Design the cover that closes the top and the operator's end of a robot stand, 300 a year, for a dusty indoor hall. Take the arm's axis at floor level as datum, with x toward the operator. The cover lies on a plate at a height of 1,198 mm, meets a nose cover that ends at x = -292, and comes down onto a floor plate 12 mm thick that ends at x = 812. The side panels stand 300 mm apart over their outsides and will follow its outline.

Through the top pass the arm's 235 mm foot, a 60 mm cable sleeve at (-184.5, 20), and four M5 screws at x = -240.5 and -128.5, y = -50.5 and 90.5. It also carries two signal lamps, a main switch and a stop button, each for a 22.5 mm hole, and a 1.1 kg touch panel with a 176 × 238 mm cut-out and four M4 screws, to be read standing.

The cover carries only light devices, so 2 mm DC01 sheet is enough. Top, console and end wall come from one laser-cut blank with two 45° folds. That saves two welded seams on the side that the operator sees.

The console slopes at 45°, from x = 534 at the top to x = 772 at the end wall, so that a standing person looks down onto the screen. The slope is 337 mm long, which takes the touch panel and the stop button one below the other. Lamps go on the top, and the main switch in the end wall at 800 mm.

Every opening is cut in the flat. The arm's foot gets 2 mm of room all round. Four 5.4 mm holes take clinch nuts for the panel's screws, since 2 mm sheet is thin for M4 threads. The two corners at the nose are rounded by 14 mm. Powder coat goes on after welding.

The model, in CadQuery:

```python
"""Hood."""

import math
import cadquery as cq

SHEET, SHEET_BEND = 2, 3
STAND_LEFT, STAND_RIGHT = -292, 772
STAND_HEIGHT, STAND_DEPTH = 1200, 300
STAND_SLOPE = 238
STAND_CORNER = 14
FLOOR_T = 12
BASE_FOOT_D = 235
CABLE_HOLE = 60
CONSOLE_SCREEN_AT = -45
CONSOLE_CUTOUT = (176, 238)
CONSOLE_SCREWS = (188, 250)
CONSOLE_STOP_AT = 105
LAMP_AT = ((374, -100), (374, 100))
CABLE_BOX_LEFT, CABLE_BOX_RIGHT = -250, -119
CABLE_BOX_FRONT, CABLE_BOX_BACK = -60, 100
CABLE_BOX_BOSS = 15
CLINCH_HOLE = 5.4  # self-clinching nut M4
PANEL_HOLE = 22.5
SWITCH_Z = 800
CABLE_HOLE_AT = ((CABLE_BOX_LEFT + CABLE_BOX_RIGHT) / 2, (CABLE_BOX_FRONT + CABLE_BOX_BACK) / 2)
SLOPE_TOP = STAND_RIGHT - STAND_SLOPE


def corners_of(width, height, x=0, y=0):
    return [(x + i * width / 2, y + k * height / 2) for i in (-1, 1) for k in (-1, 1)]


def cable_box_corners():
    return corners_of(
        CABLE_BOX_RIGHT - CABLE_BOX_LEFT - CABLE_BOX_BOSS - 4,
        CABLE_BOX_BACK - CABLE_BOX_FRONT - CABLE_BOX_BOSS - 4,
        *CABLE_HOLE_AT,
    )


def stand_block(inset):
    """The stand's full depth, that far inside its top, slope and end."""
    shift = inset * math.tan(math.radians(22.5))
    return (
        cq.Workplane("XZ")
        .polyline([
            (STAND_LEFT, FLOOR_T),
            (STAND_RIGHT - inset, FLOOR_T),
            (STAND_RIGHT - inset, STAND_HEIGHT - STAND_SLOPE - shift),
            (SLOPE_TOP - shift, STAND_HEIGHT - inset),
            (STAND_LEFT, STAND_HEIGHT - inset),
        ])
        .close()
        .extrude(STAND_DEPTH / 2, both=True)
        .edges("|Y")
        .filter(lambda e: e.Center().x > SLOPE_TOP - 10 and e.Center().z > FLOOR_T + 1)
        .fillet(SHEET_BEND + SHEET - inset)
    )


TOP = cq.Plane(origin=(0, 0, STAND_HEIGHT), xDir=(1, 0, 0), normal=(0, 0, 1))
SLOPE = cq.Plane(
    origin=((SLOPE_TOP + STAND_RIGHT) / 2, 0, STAND_HEIGHT - STAND_SLOPE / 2),
    xDir=(1, 0, -1),
    normal=(1, 0, 1),
)  # x runs down the console
END_WALL_PLANE = cq.Plane(origin=(STAND_RIGHT, 0, SWITCH_Z), xDir=(0, 0, -1), normal=(1, 0, 0))


def screen_screws():
    return corners_of(*CONSOLE_SCREWS, CONSOLE_SCREEN_AT)


hood = stand_block(0).cut(stand_block(SHEET))
hood = hood.edges("|Z").edges("<X").fillet(STAND_CORNER)

# What the laser cuts in the hood's top, slope and end, each in its own plane
hood = (
    hood.copyWorkplane(cq.Workplane(TOP))
    .pushPoints([(0, 0)])
    .circle(BASE_FOOT_D / 2 + 2)
    .pushPoints([CABLE_HOLE_AT])
    .circle(CABLE_HOLE / 2)
    .pushPoints(cable_box_corners())
    .circle(3.5)
    .pushPoints(LAMP_AT)
    .circle(PANEL_HOLE / 2)
    .cutBlind(-SHEET)
)

console = (
    cq.Sketch()
    .push([(CONSOLE_SCREEN_AT, 0)])
    .rect(*CONSOLE_CUTOUT)
    .reset()
    .vertices()
    .fillet(2)
    .reset()
    .push([(CONSOLE_STOP_AT, 0)])
    .circle(PANEL_HOLE / 2)
    .reset()
    .push(screen_screws())
    .circle(CLINCH_HOLE / 2)
    .reset()
)
hood = hood.copyWorkplane(cq.Workplane(SLOPE)).placeSketch(console).cutBlind(-SHEET)

hood = (
    hood.copyWorkplane(cq.Workplane(END_WALL_PLANE))
    .circle(PANEL_HOLE / 2)
    .cutBlind(-SHEET)
)

result = hood
```
